We need the seat between a machine frame's rear column and the tubes above and below it. One goes at the foot and one at the head, four a year.

The column ends in a 440 x 200 mm flange. Take its centre as datum, x along the 440 and y to the rear. The flange has holes for M12 screws at x = -180, 0 and 180, y = ±77.5, and for 8 mm dowels at x = ±130, y = -77.5. The screws reach 13 mm past its face.

At the foot, the tube behind the seat covers y = -90 to 110. At the head it covers only y = -110 to -10. Both have 5 mm walls. At the foot, the column pushes with up to 5.8 kN and tips forward with about 2.2 kN m. It must stand square although the tubes are as welded. Dry hall.

At the head, the rear row of screws has no tube behind it, so the seat must hold those threads by itself. That sets the thickness: 14.5 mm finished, for 13 mm of M12 engagement. If the column tips about the flange's front edge, each rear screw takes 2.2 kN m / 0.178 m / 3 = 4.1 kN, which an M12 carries easily.

I make it a plain S235 plate, 440 x 200 mm like the flange, so the whole flange face is carried. It is laser cut from 15 mm plate and welded to the tube. Welding pulls it out of flat, so 0.5 mm is ground off the seat afterwards.

The six M12 threads and two dowel holes are also made after welding. The dowel holes are 7.98 mm, tight enough to keep the dowels when the column comes off. One pattern serves both ends. Everything except the ground seat is painted.

CAD program (CadQuery, mm):

```python
"""Rear pad."""

import cadquery as cq

DOWEL_TIGHT = 0.02
DOWEL_D = 8

PAD_T = 15
SKIM = 0.5  # ground off each welded seat, so that columns stand square and rails lie flat
SEAT_T = PAD_T - SKIM
FLANGE_ROWS = 155
REAR_SCREWS = [(x, y) for x in (-180, 0, 180) for y in (-FLANGE_ROWS / 2, FLANGE_ROWS / 2)]
REAR_DOWELS = [(x, -FLANGE_ROWS / 2) for x in (-130, 130)]

result = (
    cq.Workplane("XY")
    .box(440, 200, SEAT_T)
    .faces(">Z")
    .workplane()
    .pushPoints(REAR_SCREWS)
    .hole(12)
    .pushPoints(REAR_DOWELS)
    .hole(DOWEL_D - DOWEL_TIGHT)
)
```
